The top of a robot's upright column needs closing, and several things end there. The column is a tube, 25 in x by 30 in y outside, with 2 mm walls; measure from its middle and its top edge. Inside, 3.5 below the edge, is a block with an M3 thread at the middle. Pulling it upward tensions a belt, with up to 80 N. A slotted optical switch, 5 thick, must sit on top with its slot's mouth at x 19.5, centred on y 7.5; its M2 screws are 13 back from the mouth and 8 apart. A flag passes beside the column through that slot, from x 14 to 21. The switch's lead needs a clip. A soft 1.6 mm tube comes down from above to a needle at x 36, y -1, and should be led straight to it as the column travels. The needle sits in a sleeve, 10 in diameter at its widest, and the two are put in and drawn out together from above, along that same axis. 100 a year.

I mill it from 6061 as one plate, 3 mm thick, with all its screws reached from above, and anodise it.

A plug 1.7 deep fits the tube's inside with 0.15 play, so the cap can't shift sideways. It leaves 1.8 mm above the block for tensioning. One countersunk M3 in the middle does two jobs: it holds the cap down and draws the block up. At 80 N the middle of the plate sees about 6 MPa.

The switch's threads come at x 6.5, y 3.5 and 11.5, and go through plate and plug for length. The lead's clip gets its own thread at x -7.

An arm 8 wide reaches out to the needle's axis, well clear of the flag. It ends in an eye, 17 outside and 11 inside, so the needle's sleeve passes with 0.5 all round, and the tube runs loose in it. Both mouths are chamfered by 0.8, so the soft tube has no sharp edge to rub on.

The model, in CadQuery:

```python
"""Column cap. Carries the Z switch and the clip of its lead; its eye leads the tube straight down to the needle."""

import cadquery as cq

SIDES = (-1, 1)
CLEAR = {2: 2.4, 2.5: 2.9, 3: 3.4, 4: 4.5}
SWITCH_HOLES = 8
SWITCH_REACH = 13
FLAG_T = 1
COLUMN_W = 25
COLUMN_D = 30
COLUMN_T = 2
COLUMN_PLAY = 0.15
CAP_T = 3
CAP_PLUG = 1.7
CAP_EYE, CAP_LEAD_CLIP = (11, 17), (-7, 1)  # eye: bore, outside
PROBE_X = 36
PROBE_Y = -1
HOLDER_D = 16
FLAG_X = 17.5


def switch_holes(x, y):
    """An optical switch's screws, on the face that it lies on."""
    return [(x - SWITCH_REACH, y + s * SWITCH_HOLES / 2) for s in SIDES]


Z_SWITCH_AT = (FLAG_X + 2, PROBE_Y + (HOLDER_D + FLAG_T) / 2)


def column_plug():
    """What fits inside the column."""
    inset = 2 * (COLUMN_T + COLUMN_PLAY)
    return (
        cq.Workplane("XY")
        .rect(COLUMN_W - inset, COLUMN_D - inset)
        .extrude(-CAP_PLUG)
        .edges("|Z")
        .fillet(1.5)
    )


bore, eye = CAP_EYE
cap = (
    cq.Workplane("XY")
    .rect(COLUMN_W, COLUMN_D)
    .extrude(CAP_T)
    .edges("|Z")
    .fillet(1)
    .union(cq.Workplane("XY").center(PROBE_X / 2, PROBE_Y).rect(PROBE_X, 8).extrude(CAP_T))
    .union(cq.Workplane("XY").center(PROBE_X, PROBE_Y).circle(eye / 2).extrude(CAP_T))
)

# the arm's corners, at the cap and at the eye
cap = (
    cap.edges("|Z")
    .edges(
        cq.selectors.BoxSelector(
            (COLUMN_W / 2 - 0.1, PROBE_Y - 4.1, -1),
            (PROBE_X - 5, PROBE_Y + 4.1, CAP_T + 1),
        )
    )
    .fillet(3)
)

cap = (
    cap.union(column_plug())
    .faces(">Z")
    .workplane(origin=(0, 0, CAP_T))
    .pushPoints(switch_holes(*Z_SWITCH_AT))
    .hole(2)
    .pushPoints([(0, 0)])
    .cskHole(CLEAR[3], 2.24 * 3, 90)  # ISO 10642 screw
    .pushPoints([CAP_LEAD_CLIP])
    .hole(3)
    .pushPoints([(PROBE_X, PROBE_Y)])
    .hole(bore)
)

# both mouths of the eye
cap = (
    cap.edges("%CIRCLE")
    .filter(lambda e: abs(e.radius() - bore / 2) < 0.01)
    .chamfer(0.8)
)

result = cap
```
